The sensing rod hangs in the same fork as the push rod's main joint, on a light pin of its own; that pin is your job.

The fork measures 30 mm over its two legs, each 6.25 mm thick, with 6.5 mm holes. The rod's end is 10.5 mm across where the pin passes, also with a 6.5 mm hole, and sits about midway between the legs. It pulls and pushes with no more than 950 N. Any slack here delays the adjuster's response, but the pin must go in by hand. It turns a little at each brake application, in salt and dirt, and has to be removable with pliers for service. Yearly need: 60,000.

Slack and hand fitting pull against each other; 6.3 mm in 6.5 mm holes is the compromise, and it needs no grinding.

At 950 N shear is trivial. Bending across the fork's gap, 475 N with a lever of 9.3 mm, gives about 180 MPa. Hardened 23MnB4 carries it easily and resists wear from the rod.

The shape suits cold heading: a plain shank 36 mm long under a round head, 9.5 mm in diameter and 4.5 mm high, with rounded edges. No spanner is needed at this load, so the head has no flats.

A split cotter holds the other end. Its 2.5 mm hole is drilled 31.45 mm under the head, which puts its edge 0.2 mm past the fork and leaves 3.3 mm of steel to the tip. The tip is tapered, so the pin finds its way through three holes. It is blackened.

The model, in CadQuery:

```python
"""Small pin."""

import cadquery as cq

FORK_HALF = 15
SMALL_D = 6.3
SMALL_L = 36
SMALL_HEAD_D = 9.5
SMALL_HEAD = 4.5
SMALL_COTTER = 2.5
SMALL_COTTER_AT = 2 * FORK_HALF + 0.2 + SMALL_COTTER / 2  # under the head


def clevis_pin(head, d, length, cotter, cotter_at):
    shank = (
        cq.Workplane("XZ")
        .polyline([(0, 0), (0, -length), (d / 2 - 0.8, -length), (d / 2, 1.4 - length), (d / 2, 0)])
        .close()
        .revolve(360, (0, 0), (0, 1))
    )
    hole = cq.Workplane("YZ", origin=(0, 0, -cotter_at)).circle(cotter / 2).extrude(d, both=True)
    return head.union(shank).cut(hole)


head = (
    cq.Workplane("XY")
    .circle(SMALL_HEAD_D / 2)
    .extrude(SMALL_HEAD)
    .faces("<Z").edges().fillet(0.6)
    .faces(">Z").edges().fillet(1.5)
)

result = clevis_pin(head, SMALL_D, SMALL_L, SMALL_COTTER, SMALL_COTTER_AT)
```
